- Packs the gap between a wheel's rim bar and a track link, and backs the link where it runs on the floor.
- Gap: 4.17 mm.
- Datum: the middle of the link's width, x across the wheel.
- Two pins pass through at x = ±8: 4.8 mm shanks, 5.2 mm lips that must spring through on their way to the link. Most have a 5.8 mm collar that stands 0.8 mm out of the rim bar.
- Link: 38 mm wide. On each side its inner ribs run from x = 6.1 to 18.5 mm, 2.9 mm either side of the pin line.
- Load: 3.2 N standing, at the link's edge (x = 19), with knocks above that.
- It should fit other models on the 8 mm hole grid.
- Quantity: 240,000 a year.

The floor pushes on the link's very edge, 11 mm outside the nearest pin. A three-hole plate would end at 11.7 mm and leave the ribs hanging. Five holes give a length of 39.4 mm, which reaches past the link's edge and lies under the ribs.

The thickness is 3.9 mm, half a standard beam, and leaves 0.27 mm in the gap. The width is 7.4 mm. All five holes are 4.9 mm with 0.7 mm counterbores on both faces, so the plate has no wrong side. The counterbores take the pins' collars but for 0.1 mm, which comes out of the 0.27 mm. At this thickness the section needs no pockets.

ABS is stiff enough in compression and keeps the hole size. The injection mould has two plates and parts at half height, with 0.6 degrees of draft each way and a gate at one end. Four impressions keep it to 60,000 shots a year.

The part in OpenSCAD (millimetres):

```openscad
// Thin beam 5.

$fn = 96;

PITCH = 8;
PLAY = 0.1;  // each element is this much short of its room at each face
BEAM_W = 7.4;
BEAM_T = PITCH - 2 * PLAY;
THIN_T = BEAM_T / 2;
HOLE_D = 4.9;
RECESS_D = 6;  // counterbore for a pin's collar or lip
RECESS_H = 0.7;
DRAFT = 0.6;
eps = 0.01;

// Standard pin hole about z = 0, with its counterbores.
module pin_hole(length) {
    r = HOLE_D / 2;
    wide = RECESS_D / 2;
    end = length / 2;
    step = end - RECESS_H;
    mouth = [
        [r, step - 0.3],
        [r + 0.04, step],
        [wide - 0.05, step],
        [wide + 0.02, end],
        [wide + 0.02, end + eps],
        [0, end + eps]
    ];
    foot = [for (i = [len(mouth) - 1 : -1 : 0]) [mouth[i][0], -mouth[i][1]]];
    rotate_extrude() polygon(concat(foot, mouth));
}

function row(count) = [for (k = [0 : count - 1]) (k - (count - 1) / 2) * PITCH];

// A straight beam; its holes lie along z.
module beam(count, thickness) {
    places = row(count);
    difference() {
        hull()
            for (x = [places[0], places[count - 1]], side = [0, 1])
                translate([x, 0, 0])
                    mirror([0, 0, side])
                        cylinder(
                            h = thickness / 2,
                            r1 = BEAM_W / 2,
                            r2 = BEAM_W / 2 - thickness / 2 * tan(DRAFT)
                        );
        for (x = places)
            translate([x, 0, 0]) pin_hole(thickness);
    }
}

beam(5, thickness = THIN_T);
```
